- Small wheel of a right-angle hand drive: two of its turns make one turn of a 40-tooth, module 1 gear.
- Datum: the point where the two axes cross. The pinion's axis is x, the gear's is z.
- The gear's tooth tips lie on a 45 degree cone, from radius 21 at z = -10.2 to radius 18.1 at z = -7.3.
- The pinion sits between a fixed barrel that ends at x = 15 and an ABS beam face at x = 25, which takes its thrust. The beam's hole has an 8.3 mm mouth.
- Its shaft is a cross, 7.6 mm over the tips with 1.8 mm ribs. A 7.4 mm disc on the shaft stops the pinion's back at x = 24.9.
- It must also mesh with the same gear, or its own kind, on parallel shafts of a 10 mm grid.
- Torque 0.05 N m, both ways, dry. 50,000 a year.

Half of 40 teeth is 20, with a 10 mm pitch radius, so parallel shafts fall on the grid at 20 or 30 mm. Each tooth has two parts: a straight spur band for parallel shafts, then a 45° bevel that meets the gear's cone. The wheel is 22 mm across and 6.5 mm thick with its hub.

At the bevel's small end the force is 50 / 9.5 = 5.3 N. On the thinnest root, 1.15 mm, that bends the tooth to about 32 MPa if one tip takes it all. Acetal carries this and runs dry on the ABS beam.

A 12.4 mm hub stands 0.2 mm proud and takes the thrust, so the teeth never rub the beam. The bore is 0.05 mm tight on the rib tips. The wheel is moulded, with its gate in a 5.6 mm square well in the hub. The well is 0.5 mm deep, so a short stub touches neither the beam nor the disc.

The part in CadQuery (millimetres):

```python
"""Pinion, drawn about its own axis as z. The back of its teeth, z = 0, lies 24.7 mm from the point where the shafts' axes cross, and +z points to that point."""

import math

import cadquery as cq

GRID = 10  # hole pitch and beam section
BORE = 7.8  # the kit's round hole
WALL = 1
DRAFT = 0.5
LEAD = 0.3  # lead-in chamfer
EDGE = 0.2  # edge radius
HUB_GRIP = 0.05  # over an axle's ribs; a wheel slides at about 40 N
SLIP = 0.05  # clearance over the thickness of an axle's ribs
PLAY = 0.2  # running clearance
GATE_WELL_DEPTH = 0.5
AXLE_D, CROSS_RIB = BORE - PLAY, 1.8
PINION_TEETH = 20
PINION_T = 6.3
PINION_KNEE = ((8.8, 4.2), (11, 4.8), (1.65, 1.5, 0.6))
PINION_FACE = ((6.7, PINION_T), (9.5, PINION_T), (1.15, 1.15, 0.5))
PINION_RECESS_R = 5.8
WEB_TOP, WEB_T = 3.9, 1.3
PINION_BACK_R = 7.6  # groove in the back
HUB_R, WINDOW_R, WINDOW_CORNER = 6.2, 5.2, 0.8
HUB_PROUD = 0.2  # thrust face that keeps the teeth off the beam
HUB_WELL = 5.6  # square gate well in the middle of the back; it turns over the beam's hole


def turned(points):
    """A solid of revolution about z, from its (radius, height) outline."""
    return cq.Workplane("XZ").polyline(points).close().revolve(360, (0, 0, 0), (0, 1, 0))


def cross(rib, diameter, z):
    """The kit's axle section."""
    h, r = rib / 2, diameter / 2
    t = math.sqrt(r**2 - h**2)
    return (
        cq.Workplane("XY", origin=(0, 0, z))
        .moveTo(t, -h)
        .threePointArc((r, 0), (t, h))
        .lineTo(h, h)
        .lineTo(h, t)
        .threePointArc((0, r), (-h, t))
        .lineTo(-h, h)
        .lineTo(-t, h)
        .threePointArc((-r, 0), (-t, -h))
        .lineTo(-h, -h)
        .lineTo(-h, -t)
        .threePointArc((0, -r), (h, -t))
        .lineTo(h, -h)
        .close()
        .val()
    )


def tooth_section(root, tip, thickness):
    """A tooth's section in the plane through its root and tip, carried a little into the rim."""
    along = cq.Vector(tip[0] - root[0], 0, tip[1] - root[1])
    depth, (foot, middle, land) = along.Length, [t / 2 for t in thickness]
    plane = cq.Plane((root[0], 0, root[1]), along, along.cross(cq.Vector(0, 1, 0)))
    return (
        cq.Workplane(plane)
        .moveTo(-LEAD, foot)
        .lineTo(-LEAD, -foot)
        .lineTo(0, -foot)
        .threePointArc((depth / 2, -middle), (depth, -land))
        .lineTo(depth, land)
        .threePointArc((depth / 2, middle), (0, foot))
        .close()
        .val()
    )


def toothed_blank(teeth, knee, *bevel):
    """A straight spur band and a bevel above it, with a gap on the x axis."""
    root, tip, thickness = knee
    back, face_root = ((root[0], 0), (tip[0], 0), thickness), bevel[-1][0]
    tooth = cq.Solid.makeLoft([tooth_section(*station) for station in (back, knee, *bevel)], True)
    ring = (
        cq.Workplane("XY")
        .polarArray(0, 180 / teeth, 360, teeth)
        .eachpoint(lambda loc: tooth.moved(loc))
    )
    return turned([(0, 0), back[0], root, face_root, (0, face_root[1])]).union(ring)


def hub_windows():
    """The four pockets that leave the cross bore a wall of even thickness."""
    inner = cq.selectors.BoxSelector(
        (-WINDOW_R / 2, -WINDOW_R / 2, -1), (WINDOW_R / 2, WINDOW_R / 2, 1)
    )
    return (
        cq.Sketch()
        .circle(WINDOW_R)
        .rect(2 * GRID, CROSS_RIB + 2 * WALL, mode="s")
        .rect(CROSS_RIB + 2 * WALL, 2 * GRID, mode="s")
        .vertices(-inner)
        .fillet(EDGE)
        .reset()
        .vertices(inner)
        .fillet(WINDOW_CORNER)
        .reset()
    )


def cross_bore():
    """The cross bore, with a lead-in at each end. It grips the ribs' tips and drives their flanks."""
    mouth, bore = (CROSS_RIB + 2 * LEAD, AXLE_D + 2 * EDGE), (CROSS_RIB + SLIP, AXLE_D - HUB_GRIP)
    stations = [(mouth, -HUB_PROUD), (bore, LEAD - HUB_PROUD), (bore, WEB_TOP - LEAD), (mouth, WEB_TOP)]
    return cq.Workplane(obj=cq.Solid.makeLoft([cross(*size, z) for size, z in stations], True))


under = WEB_TOP - WEB_T
recess = turned(
    [(0, WEB_TOP), (PINION_RECESS_R - LEAD, WEB_TOP), (PINION_RECESS_R, PINION_T), (0, PINION_T)]
)
groove = cq.Workplane("XY").circle(PINION_BACK_R).circle(HUB_R).extrude(under)
thrust_face = cq.Workplane("XY").circle(HUB_R).extrude(-HUB_PROUD)
# the windows run out past the thrust face
windows = (
    cq.Workplane("XY", origin=(0, 0, under))
    .placeSketch(hub_windows())
    .extrude(-under - 2 * HUB_PROUD, taper=-DRAFT)
)
gate_well = cq.Workplane("XY", origin=(0, 0, -HUB_PROUD)).rect(HUB_WELL, HUB_WELL).extrude(GATE_WELL_DEPTH)

result = (
    toothed_blank(PINION_TEETH, PINION_KNEE, PINION_FACE)
    .cut(recess)
    .cut(groove)
    .union(thrust_face)
    .cut(windows)
    .cut(cross_bore())
    .cut(gate_well)
)
```
